- Carries the rear ends of three gear shafts in a chain hoist.
- Lies on the floor of a drawn cover of 2 mm steel and becomes one piece with it. The floor is flat over 167 x 92 mm.
- Datum: middle shaft. It runs in a flanged bush, 10 mm outside, 4.5 mm long under the flange.
- The side shafts lie at (±46, 0) mm, in bushes 14 mm outside, 6 mm long under a flange 1 mm thick and 20 mm across. The gears need these centres kept true.
- The gears' rear faces turn 7.3 mm from the floor.
- On overload each side shaft presses with about 3.9 kN across the row, in opposite directions, and 3.8 kN outward: 5.4 kN together.
- The bushes run without grease in service and have to be shut off from dust.
- Yearly need: 4,000.

The cover's floor alone would hold only 2 mm of each bush. A 6 mm plate of S355 supports the side bushes over their full 6 mm, at 5.4 kN / (14 x 6 mm) = 64 MPa. With the flange on top, 0.3 mm remains to the gears, so a thicker plate wouldn't fit.

The outline is a slot shape, 132 x 40 mm. Its round ends are concentric with the side bushes and leave 13 mm of steel round each seat. The two straight edges, 92 mm long, take the weld stitches that pass the shafts' forces into the cover.

The plate is laser cut with its three holes 1 mm small. They are then bored and reamed in one set-up to 14, 10 and 14 mm, because the gears' mesh depends on the 46 mm between them and a reamer alone would follow the laser's holes.

The holes go right through, which is simplest to ream. The cover's floor closes them from behind and keeps the dust out.

The part in CadQuery (millimetres):

```python
"""Bearing plate."""

import cadquery as cq

PLATE_T = 6
CENTRES = 46  # both stages mesh at 23 degrees
LAYSHAFTS = [(CENTRES, 0), (-CENTRES, 0)]
BUSH, END_BUSH = (12, 14, 20, 7), (8, 10, 15, 5.5)  # ISO 3547, lined with PTFE: bore, outside, flange, length
BEARING_PLATE_L, BEARING_PLATE_W = 132, 40  # welded on the gear cover's floor, which shuts its bushes

plate = (
    cq.Workplane("XY")
    .slot2D(BEARING_PLATE_L, BEARING_PLATE_W)
    .extrude(PLATE_T)
    .faces(">Z")
    .workplane(origin=(0, 0, PLATE_T))
    .hole(END_BUSH[1])
    .faces(">Z")
    .workplane(origin=(0, 0, PLATE_T))
    .pushPoints(LAYSHAFTS)
    .hole(BUSH[1])
)

result = plate
```
